This part guides one side of a driverless stacker's lifting carriage. Measure x forward from the roller line, depth inward from the outer face, and height from the floor.

- Two rollers, 109.5 mm in diameter and 28 mm wide, run at a depth of 24 to 52 mm. Their centres are 320 mm apart and travel between heights of 105 and 1,925 mm.
- At rated load the rollers press fore and aft with 8.8 kN each, in opposite directions.
- A side guide runs at a depth of 15.3 mm.
- The carriage's side begins at a depth of 62 mm.
- A wall and a screen lie against the front, at x = 70. The screen takes M5 screws at depth 27, heights 1,200, 1,520 and 1,840.
- A stop plate inside takes M10 screws at x = ±28, height 2,030.
- A side plate on the outer face takes an M6 screw at x = 62, height 983.
- Ground clearance at least 20 mm; dry indoor use; 150 a year.

The rollers need a track in front, a track behind and a face for the side guide. A channel gives all three in one section, so I saw it from rolled S355 and only drill and tap it.

The opening is 110 mm, which leaves the rollers 0.5 mm of play. Web and flanges are 15 mm thick, and the section is 140 × 55 mm, so its lips stop 7 mm short of the carriage.

The roller pair bends the upright with 8.8 kN × 0.32 m = 2.8 kN m. On a section modulus of 116,000 mm³ that is 24 MPa. The flange works harder locally: 8.8 kN acts 23 mm from the web, and spread over about 100 mm of length it gives some 54 MPa.

The piece runs from 25 to 2,090 mm above the floor, so the stop plate's screws have solid web around them. The screen's holes are 12 mm deep and stay blind, which keeps the roller track whole.

The model, in OpenSCAD:

```openscad
// Right upright.

$fn = 96;

HALF = 450;  // half the width
SKIN = 8;
INNER = HALF - SKIN;
UNDER = 25;  // ground clearance
GUSSET_SCREW = [138, 983];
MAST_X = 76;
MAST_D = 140;
MAST_W = 55;
MAST_T = 15;
MAST_TOP = 2090;
HEAD_SCREWS = [for (dx = [-28, 28]) [MAST_X + dx, 2030]];
SCREEN_Y = 415;
SCREEN_Z = [1200, 1520, 1840];
eps = 0.01;

// Channel section, open toward +y.
module channel() {
    difference() {
        translate([-MAST_D / 2, 0])
            square([MAST_D, MAST_W]);
        translate([MAST_T - MAST_D / 2, MAST_T])
            square([MAST_D - 2 * MAST_T, MAST_W - MAST_T + eps]);
    }
}

// Hole into the web side, from y = 0 toward +y.
module web_hole(d, x, z, depth) {
    translate([x, -eps, z])
        rotate([-90, 0, 0])
            cylinder(d = d, h = depth + eps);
}

// Hole into the outer flange, from +x inward.
module flange_hole(d, y, z, depth) {
    translate([MAST_D / 2 - depth, y, z])
        rotate([0, 90, 0])
            cylinder(d = d, h = depth + eps);
}

difference() {
    translate([0, 0, UNDER])
        linear_extrude(height = MAST_TOP - UNDER)
            channel();

    for (p = HEAD_SCREWS)
        web_hole(10, p[0] - MAST_X, p[1], MAST_T + eps);

    web_hole(6, GUSSET_SCREW[0] - MAST_X, GUSSET_SCREW[1], 12);

    for (z = SCREEN_Z)
        flange_hole(5, INNER - SCREEN_Y, z, 12);
}
```
